Behind the table's leg on an air slide sits a nut that positions the table on the piston rod and aims the rod down the bore.
- Rod: M5, ending in a shoulder 5.7 mm across, on which the nut is run home. The 1.5 mm of rod next to the shoulder has no thread.
- Table leg: its flat back lies 3 mm in front of the shoulder. It is 4 mm thick there, with an 8 mm hole, and must be free to shift 0.2 mm each way before clamping.
- A second nut clamps the leg from the front.
- Cylinder body: 1 mm behind the shoulder with the table in.
- The piston's far end is 57 mm behind the shoulder and has only 0.2 mm of room all round.
- Thrust up to 141 N.
- 15,000 a year.

Only 3 mm lies between leg and shoulder, and 1.5 mm of that has no thread. A plain nut would hold on less than two turns. So a neck, 7.4 mm across and 3 mm long, carries the thread on into the leg's hole. It leaves 0.3 mm all round for centring and ends 1 mm short of the front nut.

The hexagon is 14 mm across flats, for a broad seat on the leg. The blank is cold formed from C10C wire, but a formed back isn't true enough: 0.1 mm out over 14 mm would move the piston's end by 0.4 mm. The back is therefore faced parallel to the front seat within 0.02 mm, which moves it 0.08 mm.

At the back the thread is countersunk no wider than its own 5 mm, to keep all of the narrow ring that meets the shoulder. The nut is then nickel plated.

CAD program (build123d, mm):

```python
"""Inner nut, from the neck's front end at z = 0 to its back at z = 6, which meets the rod's shoulder."""

import math
from build123d import *

MOUTH = 0.3  # chamfer on a hole's mouth, on the radius
NOSE_M = 5
NUT_AF = 14
INNER_NUT_T = 3
NUT_BEVEL = 30
NECK_D, NECK_L = 7.4, 3  # lengthens the inner nut's thread into the table's leg
EDGE = 0.3


def half_section(points):
    """The sketch of a round piece from its (radius, height) corners."""
    with BuildSketch(Plane.XZ) as section:
        Polygon(*points, align=None)
    return section.sketch


def nut_outline(thickness, neck=0):
    """A rod nut's half section over its corners, bevelled on both faces; the neck, if it has one, comes first."""
    flat, corner, top = NUT_AF / 2, NUT_AF / math.sqrt(3), neck + thickness
    bevel = (corner - flat) * math.tan(math.radians(NUT_BEVEL))
    stem = [(NECK_D / 2 - EDGE, 0), (NECK_D / 2, EDGE), (NECK_D / 2, neck)] if neck else []
    return [*stem, (flat, neck), (corner, neck + bevel), (corner, top - bevel), (flat, top)]


thickness = INNER_NUT_T
neck = NECK_L
seats = True

r, top = NOSE_M / 2, neck + thickness
back = [(r, top)] if seats else [(r + MOUTH, top), (r, top - MOUTH)]
with BuildPart() as nut:
    revolve(half_section([(r, MOUTH), (r + MOUTH, 0), *nut_outline(thickness, neck), *back]), Axis.Z)
    with BuildSketch():
        RegularPolygon(NUT_AF / 2, 6, major_radius=False)
    extrude(amount=top, mode=Mode.INTERSECT)

result = nut.part
```
